A quadcopter's battery pack slides into a box from the rear. This part steers its upper edge, one at each side; 300 a year.

- Datum: box centre line and the roof's underside.
- Pack: 186 wide, 216 long, 10.9 kg, its top 5.5 mm below the roof. It rests on separate rails.
- Roof: 4 mm plate with a central opening that ends 82 from the centre line. Two 3.4 mm holes at 97.5 out, 58 apart along the slide, take 2.9 x 13 tapping screws from above.
- Side panel: inner face 104 from the centre line.
- Leave about 0.5 mm at the pack's side and 1 mm over it.
- Load: the pack's weight of 107 N sideways when the aircraft is tipped over, shared with the rail below.
- The pack may arrive crooked, and leaves the same way. One part should serve both sides.

At 300 a year a small angle with ramps is cheapest printed, and PA12 slides well against a battery's case.

One leg lies under the roof. It is 4.5 mm thick, which leaves 1 mm over the pack, and its edge ends 83 mm out, just on the plate. The other leg hangs down 12 mm as a 2.5 mm wall, 93.5 from the centre line, so the pack has 0.5 mm at each side.

A crooked pack must not catch. Over the last 16 mm the flat leg ramps down to 0.8 mm, and the wall flares away by 1.6. Both ends are alike, so the part turned round fits the other side, and the pack comes out as easily as it goes in.

Two 7 mm bosses stand behind the wall and stiffen it, 3 mm clear of the side panel. Their 2.3 mm pilot holes run the full 12 mm and take the 9 mm of screw that pass the roof. The whole guide is 110 mm long.

The model, in FreeCAD:

```python
"""Battery guide, drawn upside down: z runs down from the roof's underside.

x runs outward from the wall's inner face, 93.5 from the box's centre line, and y along the slide from the guide's middle.
"""

import FreeCAD as App
import Part
from FreeCAD import Vector

SIDES = (1, -1)
RAIL_T = 4.5
RAIL_W = 10.5
RAIL_H = 12
RAIL_WALL = 2.5
RAIL_RAMP = 16
RAIL_SCREW_X = 4
GUIDE_L = 110
RAIL_SCREW_IN = 26


def profile(points):
    """A closed outline of straight lines through the given points."""
    corners = [Vector(*p) for p in points]
    return Part.Face(Part.makePolygon(corners + corners[:1]))


length = GUIDE_L

end, bosses = length / 2, [(RAIL_SCREW_X, s * (length / 2 - RAIL_SCREW_IN)) for s in SIDES]
flare = [(RAIL_WALL - 0.9, -end, 0), (0, RAIL_RAMP - end, 0), (0, end - RAIL_RAMP, 0), (RAIL_WALL - 0.9, end, 0), (RAIL_WALL, end, 0), (RAIL_WALL, -end, 0)]
ramps = profile([(-RAIL_W, y, z) for y, z in [(-end, 0), (end, 0), (end, 0.8), (end - RAIL_RAMP, RAIL_T), (RAIL_RAMP - end, RAIL_T), (-end, 0.8)]])
part = ramps.extrude(Vector(RAIL_W + RAIL_WALL, 0, 0))
part = part.fuse(profile(flare).extrude(Vector(0, 0, RAIL_H)))
for x, y in bosses:
    part = part.fuse(Part.makeCylinder(3.5, RAIL_H, Vector(x, y, 0)))
for x, y in bosses:
    part = part.cut(Part.makeCylinder(1.15, RAIL_H, Vector(x, y, 0)))

result = part.removeSplitter()
Part.show(result)
```
